A training bench on castors has an open bay under its drawer, where spare leads and a coil of air hose lie. This part is the bay's floor.

Datum: middle of the bay, on the plane of the bottom rails' tops.
- Side rails: 35 mm wide, centred at x ±564.5, inner faces at ±547. They take M6 screws at y −224.25, −0.25 and 223.75.
- Front and rear rails: inner faces at y ±311.25. The floor drops between them and can't rest on them.
- Earth wire: an M4 clinch stud (4 mm hole) at x 250, y 283.75, with bare metal round it.
- Load: its own weight and about 30 N of leads and hose.
- Dry classroom; people see it and reach in.
- 200 a year.

The floor may rest only on the side rails, 1,129 mm apart. A flat 1.2 mm sheet over that span would hang by some 60 mm under its own weight (5qL⁴/384EI). So I fold the front and rear edges down into 20 mm lips. With a strip of floor beside it, each lip carries half the 7.2 kg panel and half the 30 N of leads and hose with about 1.5 mm of sag.

It is DC01, laser-cut, folded and powder coated, with the earth point masked. The lips stand 1 mm clear of the front and rear rails and stop 1 mm short of each side rail. Between them the flat sheet runs on to 1,158 mm overall, to lie on the side rails. These ears are 3.6 mm narrower than the folded part at each edge, which keeps them clear of the bends. Six 6.6 mm holes take the M6 screws.

The model, in build123d:

```python
"""Floor panel."""

from build123d import *

CUT = Mode.SUBTRACT
SIDES = (-1, 1)
CLEAR = {2.5: 2.9, 3: 3.4, 4: 4.5, 5: 5.5, 6: 6.6, 10: 10.5}
BAR = 35
INNER_W = 1094  # between the legs
LEG_X = (INNER_W + BAR) / 2
LEG_Y = (-312.5, 345)
BAY_D, BAY_Y = LEG_Y[1] - LEG_Y[0] - BAR, sum(LEG_Y) / 2
SHEET = 1.2
PANEL_SCREW_Y = (-208, 16, 240)  # the side rails' screws, in the bench's y; the bay's middle is at BAY_Y
FLOOR_LIP = 20
FLOOR_EARTH_AT = (250, 300)
STUD_HOLE = 4


def block(xs, ys, zs, mode=Mode.ADD):
    """Feature: a box between two values of x, y and z; one number is a size about the middle."""
    spans = [sorted(v) if isinstance(v, tuple) else (-v / 2, v / 2) for v in (xs, ys, zs)]
    with Locations(tuple((a + b) / 2 for a, b in spans)):
        Box(*(b - a for a, b in spans), mode=mode)


def bent(line, t):
    """Section of a sheet that lies to the left of line, bent at an inner radius of one thickness."""
    near = [Vector(p) for p in line]
    ways = [(b - a).normalized() for a, b in zip(near, near[1:])]
    lefts = [Vector(-w.Y, w.X) for w in (ways[0], *ways, ways[-1])]
    far = [p + (m + n) * (t / (1 + m.dot(n))) for p, m, n in zip(near, lefts, lefts[1:])]
    with BuildSketch() as section:
        Polygon(*near, *far[::-1], align=None)
        for k in range(1, len(near) - 1):
            outer, inner = (near[k], far[k])[::1 if ways[k - 1].cross(ways[k]).Z > 0 else -1]
            fillet(section.vertices().sort_by_distance(outer)[0], 2 * t)
            fillet(section.vertices().sort_by_distance(inner)[0], t)
    return section.sketch


def folded(plane, line, t, span):
    """Feature: the bent section drawn on plane, between two distances along its normal."""
    low, high = span if isinstance(span, tuple) else (-span / 2, span / 2)
    extrude(plane.offset(low) * bent(line, t), high - low, dir=plane.z_dir)


def holes(d, points, z=0, depth=12):
    """Feature: upright holes that reach depth to each side of z."""
    with Locations(*[(x, y, z) for x, y in points]):
        Cylinder(d / 2, 2 * depth, mode=CUT)


half = BAY_D / 2 - 1
with BuildPart() as floor:
    folded(Plane.YZ, [(half, -FLOOR_LIP), (half, SHEET), (-half, SHEET), (-half, -FLOOR_LIP)], SHEET, INNER_W - 2)
    block(2 * LEG_X + BAR - 6, 2 * half - 6 * SHEET, (0, SHEET))
    holes(CLEAR[6], [(s * LEG_X, y - BAY_Y) for s in SIDES for y in PANEL_SCREW_Y])
    holes(STUD_HOLE, [(FLOOR_EARTH_AT[0], FLOOR_EARTH_AT[1] - BAY_Y)])

result = floor.part
```
